When a finger pulls the handle of a network plug, a flat link must lift the locking latch by at least 0.8 mm within 3 mm of travel, then be pushed home by a spring. Datum: the stop (y = 0, nose positive) and the body's underside (z = 0). At the rear the link runs in a channel 6.7 wide, from z = 0 to 0.55, whose roof rises at 30° from y = −4.94 to z = 1.35 at y = −3.55; ahead of y = −0.15 the floor is at z = 0.8. The latch's underside rests at z = 1.2 and slopes up at 18° from y = 4.1, over a width of 7.2; its tooth, 2.6 wide, passes down the middle from y = 2.5 on. The 1.8 mm spring starts at a fixed post, front face at y = −9.2 and rear face at y = −9.9, and is 6.3 long at home. A stop 11 mm wide stands at y = −2.5. The nylon handle is moulded on behind y = −10.3 and pulls with up to 12.5 N. Quantity: 200,000 a year.

The channel leaves room for sheet only, so the link is 0.4 hard stainless strip, 6.4 wide, from a progressive die and tumbled. Hard 301 also resists wear on the ramps.

A 30° jog lifts it from the low rear floor to the front one. Its two prongs, 3 apart, pass the tooth and turn up at 18°: 3 × tan 18° = 0.97 of lift. The bends have an inner radius of 1.6, four thicknesses, which hard strip needs.

The spring lies in a window 2.2 wide, centred by a small pilot on the front edge. The window's rear edge meets the post and sets the home position. Ears 8.2 wide meet the stop after 3 mm, so further pull draws the plug out and doesn't load the latch.

Four 1.6 holes let the nylon through. Across two of them 1.28 mm² remains: 12.5 / 1.28 = 10 MPa.

The model, in FreeCAD:

```python
"""Release slider."""

from math import cos, radians, sin, tan
import FreeCAD as App
import Part
from FreeCAD import Vector

REAR = -10
AXIS = 4.8  # height of the cable, where the shells part
WALL = 0.8
REAR_FLOOR = 0
BOSS_DRAFT = 1.5
PLAY = 0.1
CLAMP_RIBS = [(-7, -5.8), (-4.4, -2.4)]
SADDLE_Y1 = CLAMP_RIBS[1][1]
SLIDER_W, SLIDER_T, SLIDER_R, TAIL_Y, JOG, JOG_Y, STROKE = 6.4, 0.4, 1.6, -15.4, 30, -0.35, 3
RAMP, RAMP_Y, RAMP_L, FORK_W, FORK_Y, EAR_W, EAR_L = 18, 4.1, 4, 3, 2, 8.2, 2
ANCHOR_D, ANCHORS = 1.6, [(x, y) for x in (-1.4, 1.4) for y in (-13.8, -11.5)]  # the handle is moulded through these holes
LOW, HIGH, LATCH_Z = REAR_FLOOR + SLIDER_T / 2, WALL + SLIDER_T / 2, WALL + SLIDER_T
JOG_L, KNEE_Y = (HIGH - LOW) / tan(radians(JOG)), RAMP_Y + SLIDER_T / 2 * tan(radians(RAMP / 2))
SLIDER = [(TAIL_Y, LOW), (JOG_Y - JOG_L, LOW), (JOG_Y, HIGH), (KNEE_Y, HIGH),
          (KNEE_Y + RAMP_L * cos(radians(RAMP)), HIGH + RAMP_L * sin(radians(RAMP)))]
EAR_Y = SADDLE_Y1 - (AXIS - LATCH_Z) * tan(radians(BOSS_DRAFT)) + STROKE  # the ears end the stroke on the stop, whose face leans by BOSS_DRAFT
PUNCH_R = SLIDER_T / 2
COIL_Y = -9.2
COIL_L = 6.3
WINDOW_W = 2.2
PILOT_W = 1
PILOT_L = 0.6
WINDOW_Y0, WINDOW_Y1 = REAR + PLAY, COIL_Y + COIL_L


def strip_side(h):
    """Corners of one side of the strip's section, h above its middle, with sharp bends."""
    leans = (0, JOG / 2, JOG / 2, RAMP / 2)
    corners = [(y - h * tan(radians(a)), z + h) for (y, z), a in zip(SLIDER, leans)]
    y, z = SLIDER[-1]
    return corners + [(y - h * sin(radians(RAMP)), z + h * cos(radians(RAMP)))]


def slider_window():
    """Corners of the spring's window, with the pilot in its front edge."""
    half = [(WINDOW_W / 2, WINDOW_Y0), (WINDOW_W / 2, WINDOW_Y1), (PILOT_W / 2, WINDOW_Y1), (PILOT_W / 2, WINDOW_Y1 - PILOT_L)]
    return half + [(-x, y) for x, y in half[::-1]]


def prism(points, direction):
    """Solid swept along direction from the closed outline through points."""
    return Part.Face(Part.makePolygon(points + points[:1])).extrude(direction)


def round_upright(shape, radius):
    """Fillet all edges of shape that run along Z."""
    edges = [e for e in shape.Edges if abs(e.tangentAt(e.FirstParameter).z) > 0.999]
    return shape.makeFillet(radius, edges)


# the bent strip
top, bottom = strip_side(SLIDER_T / 2), strip_side(-SLIDER_T / 2)
slider = prism([Vector(-SLIDER_W / 2, y, z) for y, z in top + bottom[::-1]], Vector(SLIDER_W, 0, 0))
inner = (top[1], bottom[2], top[3])
outer = (bottom[1], top[2], bottom[3])
for radius, bends in ((SLIDER_R, inner), (SLIDER_R + SLIDER_T, outer)):
    middles = [Vector(0, y, z) for y, z in bends]
    edges = [e for e in slider.Edges if any(e.CenterOfMass.distanceToPoint(m) < 1e-4 for m in middles)]
    slider = slider.makeFillet(radius, edges)

ears = round_upright(Part.makeBox(EAR_W, EAR_L, SLIDER_T, Vector(-EAR_W / 2, EAR_Y, WALL)), PUNCH_R)

# the punched holes
window = round_upright(prism([Vector(x, y, -AXIS) for x, y in slider_window()], Vector(0, 0, 2 * AXIS)), PUNCH_R)
fork = round_upright(Part.makeBox(FORK_W, 8, 2 * AXIS, Vector(-FORK_W / 2, FORK_Y, -AXIS)), PUNCH_R)
anchors = [Part.makeCylinder(ANCHOR_D / 2, 2 * AXIS, Vector(x, y, -AXIS)) for x, y in ANCHORS]

result = slider.fuse(ears).cut([window, fork] + anchors).removeSplitter()
Part.show(result)
```
